One part does two jobs in a screw feeder: it drives the lifting wheel's gear, and it serves as the crank for a swinging brush.

- Datum: rear face of the plate that carries the gearmotor. Distances run rearward from it.
- Motor shaft: 6 mm, with a flat 0.5 mm deep from 1 to 13 mm, where the shaft ends. It turns at 35 rpm.
- Wheel gear: acetal, 96 teeth, module 1.5, 20 degrees, teeth 0.15 mm thinner than standard. Its axis is 90 mm away and its teeth lie from 8 to 17 mm. It must turn at 8.75 rpm.
- Brush link: runs on a shoulder screw with 7 mm of M3 thread, seated at 18 mm, 10 mm off the motor's axis.
- Load: up to 7 N m at the wheel in a jam.
- No lubricant, since the screws must stay free of oil.
- Quantity: 400 a year.

35 to 8.75 rpm is 4:1, so the pinion has 24 teeth, and 1.5 x (24 + 96) / 2 gives the 90 mm between axes.

It is C45 steel, turned, hobbed and blackened. Steel runs dry against acetal, and each pinion tooth meets the gear four times as often as a gear tooth does. A jam puts 7 / 0.072 = 97 N on the teeth, or 97 / (9 x 1.5 x 0.34) = 21 MPa at the root.

The teeth are 11 mm wide and overlap the gear by 1 mm at each side. They too are 0.15 mm thin, which leaves 0.3 mm of backlash for the acetal's growth in warmth.

An 18 mm hub fills the room toward the plate, ending 1 mm short of it. Its M4 set screw presses on the shaft's flat ahead of the gear.

The rear face is the crank. An M3 thread 8 mm deep sits at 10 mm radius, with 4.6 mm of steel between it and the tooth roots.

The model, in CadQuery:

```python
"""Pinion. Its rear face, which carries the brush's crank pin, is z = 0."""

from math import acos, cos, pi, radians, sin, tan
import cadquery as cq

SCREW_PITCH = 0.5  # M3
MODULE, PINION_TEETH, BACKLASH = 1.5, 24, 0.15
PINION_L = 17
PINION_W = 11
PINION_HUB = 18
PINION_SCREW = 14
MOTOR_SHAFT = 6
CRANK = 10
CRANK_ANGLE = 45
CRANK_PIN = (CRANK * cos(radians(CRANK_ANGLE)), CRANK * sin(radians(CRANK_ANGLE)))


def tap(body, place, d, pitch, depth):
    """Blind thread up from z = 0, drilled three pitches deeper."""
    drilled = cq.Workplane("XY").center(*place).circle((d - pitch) / 2).extrude(depth + 3 * pitch)
    thread = cq.Workplane("XY").center(*place).circle(d / 2).extrude(depth)
    return body.cut(drilled).cut(thread)


def gear_outline(teeth, phase=0):
    """Involute teeth of 20 degrees; one points along phase."""
    pitch = MODULE * teeth / 2
    base, tip, root = pitch * cos(radians(20)), pitch + MODULE, pitch - 1.25 * MODULE
    low = max(base, root)

    def point(r, tooth, side):
        roll, nominal = acos(base / max(r, base)), radians(20)
        half = (pi * MODULE / 2 - BACKLASH) / (2 * pitch) + tan(nominal) - nominal - tan(roll) + roll
        angle = radians(phase) + 2 * pi * tooth / teeth + side * half
        return r * cos(angle), r * sin(angle)

    outline = cq.Workplane("XY").moveTo(*point(root, -1, 1))
    for k in range(teeth):
        outline = outline.lineTo(*point(root, k, -1))
        if low > root:
            outline = outline.lineTo(*point(low, k, -1))
        outline = (
            outline.threePointArc(point(pitch, k, -1), point(tip, k, -1))
            .threePointArc(point(tip, k, 0), point(tip, k, 1))
            .threePointArc(point(pitch, k, 1), point(low, k, 1))
        )
        if low > root:
            outline = outline.lineTo(*point(root, k, 1))
    return outline.close()


hub = cq.Workplane("XY").circle(PINION_HUB / 2).extrude(PINION_L)
bore = cq.Workplane("XY").circle(MOTOR_SHAFT / 2).extrude(PINION_L)
screw = cq.Workplane("YZ").center(0, PINION_SCREW).circle(4 / 2).extrude(-PINION_HUB / 2)

pinion = (
    gear_outline(PINION_TEETH, 180 / PINION_TEETH)
    .extrude(PINION_W)
    .union(hub)
    .cut(bore)
    .cut(screw)
)
pinion = tap(pinion, CRANK_PIN, 3, SCREW_PITCH, 8)

result = pinion
```
